A toothed belt's end lies in a grooved trough, 20.6 mm wide and 35 mm long, and something must keep its teeth from climbing out under a pull of up to 515 N. Taking the flat tops beside the trough as datum, the belt's back is 5.95 mm below them. Each top has an M3 thread, 13.6 mm from the middle at half length. Two M4 screws run lengthwise with their inner sides 17 mm from the middle, and a roof passes 7.8 mm above the tops, which the M3 heads must clear too. Over the last 8 mm at one end of the trough, an ear stands on each top, flush with the trough's side, and reaches up to the roof. Fitters close it without measuring anything; 4,000 a year.

The squeeze on the belt has to come out right without a feel for the screws, so the pad stops metal to metal. Its pressing face is 6.1 mm below its lugs' seats, which squeezes the belt by 0.15 mm. Both levels are milled in one set-up, because the step between them is the size that matters. The grooves carry the pull; the pad only keeps the teeth down.

The block is 6061-T6, 35 mm long to cover the whole grip, and 20.5 mm wide, which leaves 0.05 mm on each side of the trough. Its lower edges are broken by 0.4 mm.

Two lugs, 11 mm long and 3.5 mm thick, reach out to 16.6 mm from the middle, 0.4 mm short of the lengthwise screws. With 3 mm screw heads on top, the stack is 6.5 mm high and passes 1.3 mm under the roof.

The part in FreeCAD (millimetres):

```python
"""Pressure pad. Built in place in its clamp, the piece with the trough: the flat tops are at z = 52.2, and the trough runs from x = 0 to the ears' end at x = 35, with its middle on y = 0.
It fills the trough over the belt, and its two lugs are screwed down on the clamp, metal to metal."""

import math
import FreeCAD as App
import Part
from FreeCAD import Vector

BLOCK = 60                                   # twice the height of the belt pulleys' axis over z = 0
AXIS_Z = BLOCK / 2
EDGE = 0.4
CLEAR = {3: 3.2, 4: 4.5}
BELT_PITCH = 5
BELT_T = 3.8
TOOTH_H = 2.1
CORD = 0.57
TEETH = 19
LEAD = TEETH * BELT_PITCH
PITCH_R = LEAD / (2 * math.pi)
PULLEY_R = PITCH_R - CORD
BACK_R = PULLEY_R + BELT_T - TOOTH_H
POCKET_R = 3.2
GRIP_TEETH = 7
CLAMP_L = GRIP_TEETH * BELT_PITCH
CLAMP_R = 1.5
TROUGH_Y = 10.3
PAD_SEAT_Z = 52.2
BELT_SQUEEZE = 0.15                          # the pad seats on the clamp with the belt squeezed so much; the teeth carry the pull
PAD_Z = AXIS_Z + BACK_R - BELT_SQUEEZE
PAD_PLAY, LUG_L, LUG_Y, LUG_T, GRIP_SCREW_Y = 0.05, 11, 16.6, 3.5, 13.6
SIDES = (-1, 1)

GRIP_SCREWS = [(CLAMP_L / 2, way * GRIP_SCREW_Y) for way in SIDES]
PAD_Y, PAD_TOP_Z = TROUGH_Y - PAD_PLAY, PAD_SEAT_Z + LUG_T


def lug_edges(shape, y):
    """The upright edges at the lugs' sides, at y and -y."""
    return [e for e in shape.Edges
            if abs(e.CenterOfMass.z - (PAD_SEAT_Z + LUG_T / 2)) < 1e-3
            and abs(abs(e.CenterOfMass.x - CLAMP_L / 2) - LUG_L / 2) < 1e-3
            and abs(abs(e.CenterOfMass.y) - y) < 1e-3]


def pad_plate():
    plate = Part.makeBox(CLAMP_L, 2 * PAD_Y, LUG_T, Vector(0, -PAD_Y, PAD_SEAT_Z))
    lugs = Part.makeBox(LUG_L, 2 * LUG_Y, LUG_T, Vector((CLAMP_L - LUG_L) / 2, -LUG_Y, PAD_SEAT_Z))
    plate = plate.fuse(lugs).removeSplitter()
    plate = plate.makeFillet(POCKET_R, lug_edges(plate, PAD_Y))
    return plate.makeFillet(CLAMP_R, lug_edges(plate, LUG_Y))


pad = Part.makeBox(CLAMP_L, 2 * PAD_Y, PAD_SEAT_Z - PAD_Z, Vector(0, -PAD_Y, PAD_Z))
pad = pad.makeChamfer(EDGE, [e for e in pad.Edges if abs(e.CenterOfMass.z - PAD_Z) < 1e-3])
pad = pad.fuse(pad_plate()).removeSplitter()
for x, y in GRIP_SCREWS:
    pad = pad.cut(Part.makeCylinder(CLEAR[3] / 2, LUG_T, Vector(x, y, PAD_TOP_Z), Vector(0, 0, -1)))

result = pad
Part.show(result)
```
